- Joins the links of a push chain that opens and shuts a window.
- It turns in a hardened bush with a 2.5 mm bore. Over the two inner plates that the bush joins, the chain is 4.6 mm wide.
- An outer plate lies on each side, 0.8 mm thick with a 2.0 mm hole. The pin must hold both for good, yet leave 0.1 mm of side play at each inner plate, so that the joint folds freely.
- Pull and push: 100 N, 150 N at peak, shared by the two outer plates.
- Each joint folds up to about 60° at every pass, in grease.
- The chain leaves through a swivelling sleeve that is 7.8 mm high inside, and measures 6.4 mm over its outer plates. Heads must stand less than 0.7 mm beyond these plates.
- 880,000 a year, 44 for each opener.

At 880,000 a year the pin has to come off a header, with no cutting. Stainless 304 wire forms well and can still be riveted.

The middle is 2.45 mm thick, which leaves 0.05 mm of play in the bush. Both ends are extruded down to 2.0 mm for the outer plates. At 150 N the two ends carry 150 / (2 x 3.14) = 24 MPa in shear.

The steps between the diameters lie 4.8 mm apart, 0.2 mm more than the chain's width over its inner plates. The outer plates are riveted down on these shoulders, so the side play is set by the pin and not by the riveter's force.

Spin-riveting forms a head of 2.8 mm diameter and 0.5 mm height at each end. It works only the end of the pin, and so doesn't swell the middle in its bush.

The model, in OpenSCAD:

```openscad
// Chain pin, as riveted in the chain. It comes off the header with plain 2.0 mm ends, 8.2 mm long over all.

$fn = 96;

plate_t = 0.8;
inner_gap = 3;
plate_play = 0.1;
inner_z = inner_gap / 2 + plate_t;  // outer face of an inner plate
shoulder_z = inner_z + plate_play;  // the outer plates are riveted down on the pins' shoulders, which keep this play
outer_z = shoulder_z + plate_t;
pin_d = 2.45;  // the play in the bush is that of 05B
pin_seat = 2;
rivet_d = 2.8;
rivet_h = 0.5;

// A solid of revolution about Z through [radius, z] points.
module turned(profile) {
    rotate_extrude()
        polygon(profile);
}

function rivet_head(d, z) = [
    [d / 2, z],
    [d / 2, z + rivet_h / 2],
    [d / 2 - rivet_h / 2, z + rivet_h],
    [0, z + rivet_h]
];

function both_ends(upper) = concat(
    [for (i = [len(upper) - 1 : -1 : 0]) [upper[i][0], -upper[i][1]]],
    upper
);

pin_shoulder = [[pin_d / 2, shoulder_z], [pin_seat / 2, shoulder_z]];

turned(both_ends(concat(
    pin_shoulder,
    [[pin_seat / 2, outer_z]],
    rivet_head(rivet_d, outer_z)
)));
```
